Behind the face of an exhibition character lies a tablet, and this part must hide everything round the picture. The face opening is 270 x 208 mm. A foam ring of 292 x 230 mm outside surrounds it at the back, and the part is glued to that ring. The tablet's lit area is about 207 x 155 mm, centred 5.5 mm below the opening's centre. Holders grip the tablet with lips that reach to 81 mm above and below the picture's centre, and these must not show. Only 2.1 mm lies between the foam ring and the lips. It carries no load, and two are needed a year.

There is 2.1 mm of depth and no load, so I choose 1.5 mm black card, cut flat. It leaves 0.6 mm in front of the tablet's holders.

The outside follows the foam ring at 292 x 230 mm, which gives the glue the ring's whole face. The window is 212 x 157 mm, set 5.5 mm below the middle so that it's centred on the picture. That leaves about 2.5 mm beside the lit area and 1 mm above and below it, enough for small errors in placing the tablet. The window's edge lies 78.5 mm from the picture's centre, so the card covers the holders' lips by 2.5 mm.

The part in FreeCAD (millimetres):

```python
"""Screen frame."""

import FreeCAD as App
import Part
from FreeCAD import Vector

OPENING_W, OPENING_H, OPENING_UP = 270, 208, 12  # in the face; its middle above the face's
SPACER_RIM = 11
FRAME_T = 1.5
SCREEN_W, SCREEN_H, SCREEN_UP = 212, 157, 6.5

width = OPENING_W + 2 * SPACER_RIM
height = OPENING_H + 2 * SPACER_RIM
frame = Part.makeBox(width, height, FRAME_T, Vector(-width / 2, -height / 2, 0))
corners = [
    e for e in frame.Edges
    if abs(e.BoundBox.ZLength - FRAME_T) < 0.01
]
frame = frame.makeFillet(3, corners)

screen = Part.makeBox(
    SCREEN_W,
    SCREEN_H,
    FRAME_T + 2,
    Vector(-SCREEN_W / 2, SCREEN_UP - OPENING_UP - SCREEN_H / 2, -1),
)
result = frame.cut(screen)
Part.show(result)
```
